To strip wire to a set length, the user pushes its end against a sliding stop. Take x from the tool's centre line and y and z from the axis of a guide sleeve that lies along x. The sleeve runs from x = 0.5 to 10.4, with a 3.8 mm bore at its left end, and a sprung ridge with 50° flanks presses up into it at x = 1.3. The knife is at x = 1.25, and the wire rests at y = 17.6. Strips of 8 to 17 mm are wanted, in steps of 1/16 inch. A block reaches out to x = 10.1 below y = 14.5, and from there its top slopes up to (5.7, 16.9). The jaw closes down to about y = 21, and a rivet head reaches z = −3.1. The sleeve stands on a plate that reaches out to x = 18 with its top at z = −2.8, and the head of the plate's screw, 5 mm across at (14, −3.6), reaches z = −2. The stop must go in by hand from the right, not fall out, and fold away for longer strips. 200,000 are needed a year.

The stop must slide, snap in and survive knocks, so it is moulded in acetal as one piece: a 3.6 mm stem with a paddle.

The paddle stands outside the block and hooks inward over its sloping top, so its face comes to x = 8.3. That gives the shortest strip, 8.3 − 1.25 = 7 mm. It starts at z = −2.75, above the plate and the rivet head. Its rounded root starts only at z = −2, so that it also passes over the screw's head.

The stem's end is split by a slot 1 mm wide and 6 mm long, with barbs 4.5 mm across. In the 3.8 mm bore the prongs close by 0.7 mm in all, which the slot allows, and they spring out beyond the sleeve. The barbs are only 1 mm long, which leaves 11.9 mm of travel and a longest strip of 19 mm.

Eight V-notches under the stem, 1/16 inch apart, take the ridge. The stem is round and the paddle's root is rounded, so the paddle can be flipped up once it is drawn out two notches: its hook must first clear the block's side, 10.1 − 8.3 = 1.8 mm away, and one notch gives only 1.6 mm.

CAD program (FreeCAD, mm):

```python
"""Length stop. Built about its stem, which lies along x."""

from math import radians, sin, tan
import FreeCAD as App
import Part
from FreeCAD import Vector

FINE_DRAFT = 0.8
TICK_PITCH = 25.4 / 16
TICKS = 8
SLEEVE_X = (0.5, 10.4)
CLICK_X, CLICK_DEPTH, CLICK_FLANK, CLICK_PRELOAD = 1.3, 0.35, 50, 0.2  # the sleeve's sprung ridge presses into a notch at each step
STEM_Y, STEM_Z, STEM_D, STEM_TIP = 35.4, 8.3, 3.6, -12.4
BARB_D, BARB_L, SPLIT_W, SPLIT_L = 4.5, 1, 1, 6  # the barbs are kept short for the full travel
BARB_INSET, BARB_LEAD = 0.5, 0.8
PADDLE = [(10.4, 33.4, 0), (12.4, 33.4, 0), (12.4, 56, 0.4), (8.3, 55.6, 0.2), (8.3, 51.3, 0.4), (10.4, 50.2, 0.4)]
PADDLE_Z, PADDLE_RAKE = (5.55, 13.5), 1.3  # its end at high y slopes back by the rake toward high z

YZ = App.Rotation(Vector(1, 1, 1), 120)  # turns x to y, y to z and z to x


def outline(corners, z=0, inset=0):
    """A wire through counterclockwise corners (x, y, radius), with its sides moved inward by the inset."""
    points = [Vector(x, y, z) for x, y, radius in corners]
    path = []
    for i, (x, y, radius) in enumerate(corners):
        back = (points[i - 1] - points[i]).normalize()
        ahead = (points[(i + 1) % len(points)] - points[i]).normalize()
        middle = (back + ahead).normalize()
        half = back.getAngle(ahead) / 2
        shift = inset if ahead.cross(back).z > 0 else -inset  # an inner corner's radius grows
        point = points[i] + middle * (shift / sin(half))
        if radius:
            radius -= shift
            setback = radius / tan(half)
            path.append([point + back * setback, point + middle * (radius / sin(half) - radius), point + ahead * setback])
        else:
            path.append([point])
    edges = []
    for here, after in zip(path, path[1:] + path[:1]):
        if len(here) == 3:
            edges.append(Part.Arc(*here).toShape())
        edges.append(Part.LineSegment(here[-1], after[0]).toShape())
    return Part.Wire(edges)


def slot(length, width, z):
    """A wire with round ends, centred on the z axis and long in x."""
    r = width / 2
    c = length / 2 - r
    return Part.Wire([
        Part.LineSegment(Vector(-c, -r, z), Vector(c, -r, z)).toShape(),
        Part.Arc(Vector(c, -r, z), Vector(c + r, 0, z), Vector(c, r, z)).toShape(),
        Part.LineSegment(Vector(c, r, z), Vector(-c, r, z)).toShape(),
        Part.Arc(Vector(-c, r, z), Vector(-c - r, 0, z), Vector(-c, -r, z)).toShape(),
    ])


def ridge(x, crest):
    """The section of a notch, which the sleeve's sprung ridge clicks into; crest is the notch's bottom."""
    height = CLICK_DEPTH + CLICK_PRELOAD + 0.15
    half = height / tan(radians(CLICK_FLANK))
    return [(x - half, crest - height), (x + half, crest - height), (x, crest)]


root, end = PADDLE[0][1] - STEM_Y, PADDLE[2][1] - STEM_Y + 0.1
low, high = (z - STEM_Z for z in PADDLE_Z)

corners = [(x, y - STEM_Y, radius) for x, y, radius in PADDLE]
sections = [outline(corners, z, abs(z) * tan(radians(FINE_DRAFT))) for z in (low, 0, high)]
paddle = Part.makeLoft(sections, True, True)
# the root is rounded so that the paddle can be flipped up
profile = outline([(root, high, 0.5), (root, root, 1.9), (0.5, root, 0), (2, low, 0), (end, low, 0), (end, 1, 0), (end - PADDLE_RAKE, high, 0)])
profile = Part.Face(profile).extrude(Vector(0, 0, PADDLE[1][0] + 1))
profile.Placement = App.Placement(Vector(0, 0, 0), YZ)
part = paddle.common(profile)

barbs = Part.makeLoft([
    slot(BARB_D - 2 * BARB_INSET, STEM_D - 2 * BARB_INSET, 0),
    slot(BARB_D, STEM_D, BARB_LEAD),
    slot(BARB_D, STEM_D, BARB_L),
], True, True)
barbs.Placement = App.Placement(Vector(STEM_TIP, 0, 0), YZ)
stem = Part.makeCylinder(
    STEM_D / 2,
    SLEEVE_X[1] + 1 - STEM_TIP - BARB_L,
    Vector(STEM_TIP + BARB_L, 0, 0),
    Vector(1, 0, 0),
)
split = Part.Face(slot(2 * SPLIT_L, SPLIT_W, -BARB_D)).extrude(Vector(0, 0, 2 * BARB_D))
split.translate(Vector(STEM_TIP, 0, 0))

notches = []
for k in range(TICKS):
    points = [Vector(x, -STEM_D, z) for x, z in ridge(CLICK_X - k * TICK_PITCH, CLICK_DEPTH - STEM_D / 2)]
    notch = Part.Face(Part.makePolygon(points + points[:1]))
    notches.append(notch.extrude(Vector(0, 2 * STEM_D, 0)))

result = part.fuse(barbs).fuse(stem).removeSplitter().cut(split).cut(notches).removeSplitter()
Part.show(result)
```
